- A mechanic turns this spindle with an 18 mm socket, to press a stuck stud out of its eye. 3,000 are needed a year.
- Datum: the flat top face of the fixed nut, on the thread's axis.
- Nut: Tr 22 x 3, right hand, 26 mm long, with a 22.8 mm countersink at the top. The spindle enters from above.
- Tip: a bought 12 mm bearing ball that pushes on the stud. It must turn in grease and never drop out.
- Travel: the ball's lowest point goes from 38 to 78 mm below the datum with the whole nut engaged. It must be stopped before 90 mm.
- Load: 120 Nm at the socket, 71 kN of thrust through the ball, and hammer taps on the top end.
- Surroundings: road salt and grease; wiped with an oily rag.
- The shop can't grind.

Thrust gives 71,000 / 269 = 264 MPa in the thread's 18.5 mm core; torque gives about 105 MPa of shear in the 18 mm relief. 42CrMo4 bar bears that easily. The largest diameter is 24.5 mm, so turning from bar wastes little.

- **Shank:** 83 mm below the collar, with full thread from 7 to 77.5 mm. The ball's tip works from 36 to 80.5 mm below the nut's top with every nut thread engaged. The collar stops it at 87.5 mm.
- **Seat:** spherical, 12.1 mm, with a small grease well behind it. About 93 mm² carries the thrust at 760 MPa, so the shank is induction hardened. The last 3 mm stay soft, and the rim is staked to 11.7 mm over the ball.
- **Nose:** tapers to 12.8 mm, which guides it into the nut.
- **Head:** a milled hexagon, 17.85 mm across flats. The 15.5 mm cap above it takes the hammer and passes inside the socket. The head isn't hardened, as a hard cap could throw splinters under the hammer.

Blackening holds oil and needs no thread allowance.

CAD program (FreeCAD, mm):

```python
"""Forcing screw. As it is with its rim closed over the ball, or as it leaves the machines.

Z = 0 is the collar's underside, and +Z points up to the head. The nut's top face, the brief's datum, lies COLLAR_GAP below it as drawn.
"""

import FreeCAD as App
import Part
from FreeCAD import Vector
from math import cos, radians, sin, sqrt, tan

THREAD_D, PITCH, THREAD_ANGLE = 22, 3, 30
PITCH_D = THREAD_D - PITCH / 2
SCREW_ROOT_D = 18.5
NUT_ROOT_D = 22.5
SCREW_PLAY = 0.07
SCREW_TURNS = 26
COLLAR_GAP = 1  # to the nut's top face, as drawn
COLLAR_D, COLLAR_H, COLLAR_RIM = 24.5, 3.5, 2.5
COLLAR_EDGE_R = 0.2  # small, to keep the land that meets the nut's top face
HEX_AF = 17.85  # ISO 272 size 18, +0/-0.27, for a socket
HEX_BOTTOM, HEX_TOP, HEX_TURN = 3, 20, -8
HEX_BLANK_D, HEX_CHAMFER, HEX_ROOT_R = 21, 30, 0.5
CAP_D, CAP_TOP, CAP_R = 15.5, 24.5, 2
CORNER_R = 0.5
RELIEF_D, RELIEF_L, RELIEF_R = 18, 5, 1
SHANK_L = 83
NOSE_D, NOSE_L = 12.8, 5.5
BALL_DEEP = 1.5  # the rim reaches so far past the ball's centre, to be staked over it
SEAT_D = 12.1  # spherical seat, in which the greased ball turns
WELL_D, WELL_L, DRILL_POINT = 5, 8, 118  # grease well behind the ball, from the rim
BALL_Z = BALL_DEEP - SHANK_L
WELL_TIP = WELL_L + WELL_D / 2 / tan(radians(DRILL_POINT / 2)) - SHANK_L
STAKE = SEAT_D / 2 - sqrt(SEAT_D**2 / 4 - BALL_DEEP**2)  # by which the rim is closed, a side
SCREW_START = (0.5 + HEX_TURN / 360 - SCREW_TURNS - 1) * PITCH - COLLAR_GAP  # half a pitch from the nut's groove


def rounded_outline(corners):
    """A polygon through (x, z, radius) corners, the last of them sharp."""
    points = [Vector(x, 0, z) for x, z, _ in corners]
    edges = []
    last = points[-1]
    for i, (_, _, radius) in enumerate(corners):
        corner = points[i]
        if not radius:
            edges.append(Part.LineSegment(last, corner).toShape())
            last = corner
            continue
        back = (points[i - 1] - corner).normalize()
        ahead = (points[i + 1] - corner).normalize()
        half = back.getAngle(ahead) / 2
        start = corner + back * (radius / tan(half))
        middle = corner + (back + ahead).normalize() * (radius / sin(half) - radius)
        end = corner + ahead * (radius / tan(half))
        edges.append(Part.LineSegment(last, start).toShape())
        edges.append(Part.Arc(start, middle, end).toShape())
        last = end
    return Part.Face(Part.Wire(edges))


def thread_groove(root_d, mouth_d, width, start, turns):
    """Turns of a trapezoidal groove, width wide at the pitch diameter, that rises from z = start on +X."""
    taper = tan(radians(THREAD_ANGLE / 2)) / 2
    root, mouth = width / 2 - abs(root_d - PITCH_D) * taper, width / 2 + abs(mouth_d - PITCH_D) * taper
    profile = Part.makePolygon([
        Vector(root_d / 2, 0, -root),
        Vector(mouth_d / 2, 0, -mouth),
        Vector(mouth_d / 2, 0, mouth),
        Vector(root_d / 2, 0, root),
        Vector(root_d / 2, 0, -root),
    ])
    helix = Part.Wire(Part.makeHelix(PITCH, PITCH, PITCH_D / 2))
    turn = helix.makePipeShell([profile], True, True)
    return [turn.translated(Vector(0, 0, start + i * PITCH)) for i in range(turns)]


def screw_outline():
    """Half the turned section, from the nose's rim to the cap: radius, z, corner radius."""
    ramp = (THREAD_D - RELIEF_D) / 2
    chamfer_h = (HEX_BLANK_D - HEX_AF + CORNER_R) / 2 * tan(radians(HEX_CHAMFER))
    shank = [(NOSE_D / 2 + STAKE, -SHANK_L, 0), (THREAD_D / 2, NOSE_L - SHANK_L, 0), (THREAD_D / 2, -RELIEF_L - ramp, 0),
             (RELIEF_D / 2, -RELIEF_L, RELIEF_R), (RELIEF_D / 2, 0, RELIEF_R), (COLLAR_D / 2, 0, COLLAR_EDGE_R)]
    head = [(COLLAR_D / 2, COLLAR_RIM, CORNER_R), (HEX_BLANK_D / 2, COLLAR_H, CORNER_R), (HEX_BLANK_D / 2, HEX_TOP - chamfer_h, 0),
            ((HEX_AF - CORNER_R) / 2, HEX_TOP, 0), (CAP_D / 2, HEX_TOP, CORNER_R), (CAP_D / 2, CAP_TOP, CAP_R), (0, CAP_TOP, 0)]
    return shank, head


staked = True

shank, head = screw_outline()
well = [(0, WELL_TIP, 0), (WELL_D / 2, WELL_L - SHANK_L, 0), (WELL_D / 2, -SHANK_L, 0)]
if staked:
    shank[0] = (NOSE_D / 2, -SHANK_L, 0)
outline = rounded_outline(well + shank + head)
turns = thread_groove(SCREW_ROOT_D, NUT_ROOT_D, PITCH / 2 + SCREW_PLAY, SCREW_START, SCREW_TURNS)

hex_r = HEX_AF / sqrt(3)
hexagon = Part.makePolygon([
    Vector(hex_r * cos(radians(angle)), hex_r * sin(radians(angle)), HEX_BOTTOM)
    for angle in (0, 60, 120, 180, 240, 300, 0)
])
flats = Part.makeCylinder(COLLAR_D, CAP_TOP, Vector(0, 0, HEX_BOTTOM))
flats = flats.cut(Part.Face(hexagon).extrude(Vector(0, 0, CAP_TOP)))
root_edges = [
    edge for edge in flats.Edges
    if isinstance(edge.Curve, Part.Line) and edge.BoundBox.ZMax < HEX_BOTTOM + 0.01
]
flats = flats.makeFillet(HEX_ROOT_R, root_edges)

screw = outline.revolve(Vector(0, 0, 0), Vector(0, 0, 1), 360)
screw = screw.cut(Part.makeSphere(SEAT_D / 2, Vector(0, 0, BALL_Z)))  # the ball's seat
if not staked:
    screw = screw.cut(Part.makeCylinder(SEAT_D / 2, BALL_DEEP, Vector(0, 0, -SHANK_L)))
screw = screw.cut(flats)
for turn in turns:
    screw = screw.cut(turn)

result = screw
Part.show(result)
```
